We need the hand-operated cover over the chain wheel of a blind drive. It slides down to shut and up to come off, and keeps the wheel and guide in place. Datum: X from the centreline, Y up from the unit's underside, Z forward from its back.

The wheel's axis is at Y 157.5. The wheel reaches Z 33.6, the guide Z 33.8 at radius 18.5. The body's front is Z 36, its seam Y 118, dipping to 111.3 mid-width; its neck under the cover ends at Z 33.8, with two ribs at X ±6.6 that reach Z 33.95 for the cover to glide on. The body is 45 wide at Z 2.4, has a round top about the wheel's axis, and draws in by 2° a side toward the front. Its wall behind the cover's skirt is at Z 19. Grooves lie at X ±18.7, Z 27.3 to 29, Y 119 to 128, open upward. A sprung bump, 6 wide and 1.1 high, sits at Y 123.6. A lug 5 wide, Z 22 to 24.5, points up to Y 178.95. A kerb of radius 19.8 reaches Z 21.2.

Two strands of 4.5 mm beads leave upward at X ±13.5, Z 26.3, once installed. No 5.6 mm finger may enter beside them. Indoors; 60,000 yearly.

The cover is held at three places: two rails in the body's grooves, a window over the crown lug and a notch for the sprung bump. The rails are 1.3 mm thick with 0.2 mm of play each side, and leave the grooves after about 9 mm of lift. The window, 5.4 by 2.9 mm, drops over the lug and keeps the crown from being pulled forward.

It is moulded in ABS, with a 2 mm face and a 1.5 mm skirt. Slides free the rails and the window.

The chain needs openings only after fitting. Two panels of about 7.5 by 11 mm in the crown are thinned to 0.95 mm from inside, and scored to 0.3 mm along their outer side. Their front edge has no score: the fitter breaks the score, then bends each panel outward and back with pliers until the front edge parts. That edge is at Z 30.3, so that what is left of it stays 1.75 mm clear of the beads. The openings must keep out a 5.6 mm finger even when it pushes the strand aside. With the crown slots at 25° from the top and the scores at 57°, each opening would be about 9 by 9 mm, seen along the strand and clear of the kerb: the strand need give only 1.7 mm, and with a bead pushed into the far corner 6.1 mm would pass. The slots are therefore at 31° and the scores at 54°. This leaves 6.4 by 9.1 mm, with about 0.9 mm each side of the beads, and 4.9 mm passes along the strand. Square to the sloping skirt the opening is still 9.7 mm wide, and 6.5 mm would pass. So inside the cover a cheek, 1.2 mm thick, runs down beside each strand and narrows the way in to 7.1 mm from any side. Past a bead in the far corner this lets 5.2 mm through, or 5.3 mm with the cover pulled forward by its 0.2 mm of play. The cheeks stay 0.9 mm clear of the wheel and 0.8 mm in front of the kerb. The opening still has to be tested with a 5.6 mm finger. Grip lines 0.35 mm deep give the thumb hold.

The model, in build123d:

```python
"""Cover."""

import math
from build123d import *

def tan(degrees):
    return math.tan(math.radians(degrees))


def polar(r, degrees, start=(0, 0)):
    return start[0] + r * math.cos(math.radians(degrees)), start[1] + r * math.sin(math.radians(degrees))


HEIGHT, DEPTH, TOP_R = 180, 36, 22.5
AXIS = HEIGHT - TOP_R  # the sprocket turns in the middle of the round top
SEAM = 2.4  # where the two shells meet, and the body is widest
DRAFT = 2
RIB_DRAFT = 1
WALL = 2
GAP = 0.2
EDGE_R = 3
DECK, SHOULDER = 19, 128.2  # back wall and floor of the chain chamber
COVER_SEAM, TONGUE, TONGUE_HALF, FLAP = 118, 111.3, 18.3, 27.3
SKIRT, SKIRT_DRAFT = 1.5, 0.6
SLOT_W, SLOT_END, SIDE_SLOT, CROWN_SLOT_ANGLE, SKIRT_END = 1.6, 33.5, 10.2, 31, 130.9
GRIP_TOP, GRIP_PITCH, GRIP_W, RELIEF, RELIEF_SLOPE = 128.6, 2.14, 0.9, 0.35, 40
GRIP_LINES = [(0, 17.5), (3.2, 17.5), (5.2, 17.5), (4.9, 17.5), (4.9, 17.5), (0, 14.4), (0, 9), (0, 4.9)]  # inner and outer end
ARROW_TIP, ARROW_HEAD, ARROW_LONG, ARROW_HALF, ARROW_STEM = 127.5, 2.6, 4.4, 3.1, 1.3
NECK_FRONT = DEPTH - WALL - GAP
RAIL_X, RAIL_H, RAIL_Y = 18.9, 1.3, 119.5  # rails in the cover's flaps
LUG_W = 5
LUG_Z = 22
LUG_H = 2.5
CATCH_W = 8
CATCH_Y = 123.6
CATCH_H = 1.1
KNOCK_ANGLE, KNOCK_Z, KNOCK_T, SCORE_WEB = 54, 30.3, 0.95, 0.3  # a knock-out's edges, its wall and its score
CHEEK_X, CHEEK_Y, CHEEK_T, CHEEK_L, CHEEK_LEAN, CHEEK_BACK = 9.1, 16.2, 1.2, 5.2, 13, 22  # cheeks beside the strands; their middles are set from the wheel's axis
TIP_R = 15.4
UPWARD = (Align.CENTER, Align.MIN)


def level(z):
    return Plane.XY.offset(z)


def half(z):
    """Half the body's width, z in front of the back face."""
    return TOP_R - abs(z - SEAM) * tan(DRAFT)


def arch(r, z, corner=0):
    """The body's outline, r to each side, at the level z."""
    with BuildSketch(level(z)) as outline:
        with BuildLine():
            Polyline((-r, AXIS), (-r, TOP_R - r), (r, TOP_R - r), (r, AXIS))
            ThreePointArc((r, AXIS), (0, AXIS + r), (-r, AXIS))
        make_face()
        if corner:
            fillet(outline.vertices().group_by(Axis.Y)[0], corner)
    return outline.sketch


def hull(r, back, front, edge, draft=DRAFT):
    """A drafted body of that outline, rounded along the sides and the top of its front."""
    with BuildPart() as body:
        extrude(arch(r, back), amount=front - back, dir=(0, 0, 1), taper=draft)
        fillet([e for e in body.faces().sort_by(Axis.Z)[-1].edges() if e.center().Y > TOP_R], edge)
    return body.part


def cover_plan(grow, z):
    """All that lies above the cover's seam, which dips in an arc."""
    dip = COVER_SEAM - TONGUE
    r = (TONGUE_HALF**2 + dip**2) / (2 * dip)
    with BuildSketch(level(z)) as plan:
        with Locations((0, COVER_SEAM - grow)):
            Rectangle(4 * TOP_R, 4 * TOP_R, align=UPWARD)
        with Locations((0, TONGUE + r)):
            Circle(r + grow)
    return plan.sketch


def catch_bump(grow, width):
    """The detent's bump: ramps of 45 degrees both ways."""
    top, foot = NECK_FRONT + CATCH_H + grow, 0.3 + CATCH_H + grow
    with BuildPart() as bump:
        with BuildSketch(Plane.YZ):
            Polygon((CATCH_Y - foot, NECK_FRONT), (CATCH_Y + foot, NECK_FRONT), (CATCH_Y + 0.3, top), (CATCH_Y - 0.3, top), align=None)
        extrude(amount=width / 2, both=True)
    return bump.part


SKIRT_BACK = DECK + 1.5 * GAP
SKIRT_R = half(DEPTH - EDGE_R) + (DEPTH - EDGE_R - SKIRT_BACK) * tan(SKIRT_DRAFT)


def cover_form(t, front):
    """The cover's solid form, t under its outer sides."""
    return hull(SKIRT_R - t, SKIRT_BACK, front, EDGE_R - 1.2 * t, SKIRT_DRAFT)


def skirt_slots():
    """Three in each side of the skirt, and two in its crown."""
    flare = (SLOT_END - DECK) * tan(RIB_DRAFT)
    with BuildPart() as slot:
        with BuildSketch(Plane.YZ.offset(TOP_R - 2 * EDGE_R)):
            Polygon((-SLOT_W / 2, SLOT_END), (-SLOT_W / 2 - flare, DECK), (SLOT_W / 2 + flare, DECK), (SLOT_W / 2, SLOT_END), align=None)
        extrude(amount=2 * EDGE_R)
    with BuildPart() as gap:  # the lowest slot runs on behind the flaps
        with BuildSketch(Plane.YZ) as side:
            Polygon((TONGUE, DECK), (SKIRT_END + flare, DECK), (SKIRT_END, SLOT_END), (SHOULDER, SLOT_END),
                    (SHOULDER - GAP, FLAP + GAP), (TONGUE, FLAP + GAP), align=None)
            fillet(side.vertices().group_by(Axis.Y)[-1].sort_by(Axis.X)[0], 2)
        extrude(amount=TOP_R, both=True)
    rows = ((AXIS, (0, 90 - CROWN_SLOT_ANGLE, 90 + CROWN_SLOT_ANGLE, 180)), (AXIS - SIDE_SLOT, (0, 180)))
    return [gap.part] + [Location((0, y, 0), angle) * slot.part for y, angles in rows for angle in angles]


with BuildPart() as cover:
    add(cover_form(0, DEPTH))
    add(cover_form(SKIRT, DEPTH - WALL), mode=Mode.SUBTRACT)
    extrude(cover_plan(-GAP / 2, DEPTH), amount=DECK - DEPTH, dir=(0, 0, 1), taper=RIB_DRAFT, mode=Mode.INTERSECT)
    add(skirt_slots(), mode=Mode.SUBTRACT)

    # Beside each crown slot, a knock-out of 7.5 x 11 is thinned from inside, and scored along its outer side. The fitter breaks both out; the face and its rim
    # stay whole. With the cheeks, each opening passes 5.3 at most beside a bead, and so keeps out a child's finger of 5.6 mm
    for s in (-1, 1):
        with BuildSketch(level(SKIRT_BACK)):
            with Locations((0, AXIS)):
                Circle(SKIRT_R - KNOCK_T)
                corners = [polar(r, 90 + s * angle) for r, angle in ((TIP_R, CROWN_SLOT_ANGLE), (2 * TOP_R, CROWN_SLOT_ANGLE), (2 * TOP_R, KNOCK_ANGLE), (TIP_R, KNOCK_ANGLE))]
                Polygon(*corners[::s], align=None, mode=Mode.INTERSECT)
            with Locations(Location((0, AXIS, 0), 90 + s * KNOCK_ANGLE)):
                Polygon((SKIRT_R - WALL, -1.1), (SKIRT_R - SCORE_WEB, -GAP), (SKIRT_R - SCORE_WEB, GAP), (SKIRT_R - WALL, 1.1), align=None)
        extrude(amount=KNOCK_Z - SKIRT_BACK, taper=SKIRT_DRAFT, mode=Mode.SUBTRACT)

    # cheeks inside the crown, which bar the slanting way in past the strands
    with BuildSketch(level(DEPTH - WALL + GAP)):
        with Locations(*[Location((s * CHEEK_X, AXIS + CHEEK_Y, 0), s * CHEEK_LEAN) for s in (-1, 1)]):
            Rectangle(CHEEK_T, CHEEK_L)
    extrude(amount=CHEEK_BACK - DEPTH + WALL - GAP, taper=SKIRT_DRAFT)

    # grip lines and arrow
    with BuildSketch(level(DEPTH)):
        for k, (inner, outer) in enumerate(GRIP_LINES):
            middles = (-(inner + outer) / 2, (inner + outer) / 2) if inner else (0,)
            with Locations(*[(x, GRIP_TOP - k * GRIP_PITCH) for x in middles]):
                SlotOverall(outer - inner if inner else 2 * outer, GRIP_W)
        with Locations((0, ARROW_TIP)):
            Polygon((0, 0), (-ARROW_HALF, -ARROW_HEAD), (-ARROW_STEM, -ARROW_HEAD), (-ARROW_STEM, -ARROW_LONG),
                    (ARROW_STEM, -ARROW_LONG), (ARROW_STEM, -ARROW_HEAD), (ARROW_HALF, -ARROW_HEAD), align=None)
    extrude(amount=-RELIEF, taper=RELIEF_SLOPE, mode=Mode.SUBTRACT)

    # rails with a lead-in, the detent's notch and the lug's window
    with BuildSketch(level(FLAP + GAP)):
        root = RAIL_X + 1.5
        Polygon((root, RAIL_Y - 0.3), (RAIL_X + 0.6, RAIL_Y - 0.3), (RAIL_X, RAIL_Y + 0.7), (RAIL_X, SHOULDER - 0.7), (root, SHOULDER - 0.7), align=None)
        mirror(about=Plane.YZ)
    extrude(amount=RAIL_H)
    add(catch_bump(0.1, CATCH_W), mode=Mode.SUBTRACT)
    with Locations((0, HEIGHT - WALL, LUG_Z + LUG_H / 2)):
        Box(LUG_W + 2 * GAP, 2 * WALL, LUG_H + 2 * GAP, mode=Mode.SUBTRACT)

result = cover.part
```
